Busbars in a steel duct grow when warm and must be held at mid-length so that both ends move equally. Two of these insulating parts do it, one against each side wall. From the wall's inner face, four live bars 6 mm thick have their edges at 13 mm, at heights of 12.5 and 37.5 mm above and below the duct's middle. An earth bar, from 59.5 to 62.5 mm up, has its edge at 8.5 mm. One M6 screw, 532 mm from mid-length, fixes the earth bar to the duct's roof. Every bar edge has a notch 4 mm wide and 4 mm deep at the same station. The duct is 125 mm high inside, and neighbouring supports leave 96 mm along it. Contact friction can drag each live bar with about 110 N per part. The voltage is 690 V.

The part is trapped by its surroundings in height and depth, but along the duct only the earth bar's notch could hold it. That is too weak: the four teeth bring 4 × 110 = 440 N to the part, and a rib's end would bear on about 2.2 x 2.2 mm of the notch. That is 440 / 4.8 = 92 MPa, more than warm PBT stands for long. So the whole back is bonded to the wall with structural adhesive, where 440 N over 7,400 mm² is only 0.06 MPa. This is done before the wall goes on, in a jig that presses the part home and sets it at mid-length and, within 0.2 mm, at the duct's middle height; otherwise the floor or roof would foul it. The rib stays clear of the earth bar. That bar is aluminium and screwed down 532 mm away; when both warm by 60 K it outgrows the steel duct by 532 × 0.000011 × 60 = 0.35 mm, more than the play in its notch, and would press on a rib's end there. The earth bar therefore grows from its screw, not from mid-length. A foot 60 mm long and 124.6 mm high stands between the duct's floor and roof with its back on the wall. The length keeps it from tipping when the bars pull. It is hollowed to walls of 2.0 to 2.2 mm so that it moulds more evenly; the thicker rib may still leave a shallow sink in the back.

An upright rib, 3.6 mm thick, reaches 10.7 mm out. Beyond 59 mm from the duct's middle it stops level with the foot, at 7.5 mm, about 1 mm short of the earth bar's edge. Both ends are alike, so the part fits either way up. From the rib four teeth, 14 mm high, go on to 15.2 mm, about 2 mm into the live bars' notches. Draft thins them slightly, leaving about 0.3 mm of play each way. If only a tooth's own 14 mm of rib resisted 110 N at a 12 mm lever, the stress would be 1,320 / 30 = 44 MPa; the continuous rib lowers that. Flame-retardant glass-filled PBT insulates and bears it. All of it draws one way, so the mould needs no slides.

The part in CadQuery (millimetres):

```python
"""Anchor comb. Stands between the duct's floor and roof, its whole back bonded to a side wall; a tooth keys into each live bar.
The origin is on the back at the duct's middle height; y is up and z runs out from the wall."""

import cadquery as cq

HEIGHT, DEPTH, SHEET = 146, 113, 1
LIP_H = 9.5
LIP_OUT = 5
SIDE_Y, FLOOR_Z = DEPTH / 2 - LIP_OUT, HEIGHT / 2 - LIP_H
DUCT_Y, DUCT_Z = SIDE_Y - SHEET, FLOOR_Z - SHEET
PLAY, DRAFT, DEEP_DRAFT, WALL = 0.2, 1, 0.5, 2.2
BAR_W = 75
BAR_PITCH = 25
BAR_ZS = [(k - 1.5) * BAR_PITCH for k in range(4)]  # L3, L2, L1, N
EARTH_W = 84
COMB_WEB = 3.6
COMB_KEY = 2.2
ANCHOR_L, ANCHOR_FOOT, ANCHOR_TOOTH = 60, 7.5, 14
RIB_END = 59  # from the middle; the earth bar begins at 59.5
CORNER_R = 3.5

PHASES = [(0, z) for z in BAR_ZS]

height = 2 * (DUCT_Z - PLAY)

foot_plan = cq.Sketch().rect(ANCHOR_L, height).vertices().fillet(CORNER_R)
pocket_plan = (
    cq.Sketch()
    .rect(ANCHOR_L - 2 * WALL, height - 2 * WALL)
    .vertices()
    .fillet(CORNER_R - WALL)
)

foot = cq.Workplane("XY").placeSketch(foot_plan).extrude(ANCHOR_FOOT, taper=DRAFT)
pocket = (
    cq.Workplane("XY", origin=(0, 0, WALL))
    .placeSketch(pocket_plan)
    .extrude(ANCHOR_FOOT - WALL, taper=-DRAFT)
)
rib_root = (  # ties the rib to the foot's end walls, below the earth bar's edge
    cq.Workplane("XY")
    .rect(COMB_WEB, height - 1)
    .extrude(ANCHOR_FOOT, taper=DEEP_DRAFT)
)
rib = (
    cq.Workplane("XY")
    .rect(COMB_WEB, 2 * RIB_END)
    .extrude(DUCT_Y - EARTH_W / 2 + COMB_KEY, taper=DEEP_DRAFT)
)
teeth = (
    cq.Workplane("XY")
    .pushPoints(PHASES)
    .rect(COMB_WEB, ANCHOR_TOOTH)
    .extrude(DUCT_Y - BAR_W / 2 + COMB_KEY, taper=DEEP_DRAFT)
)

result = foot.cut(pocket).union(rib_root).union(rib).union(teeth)
```
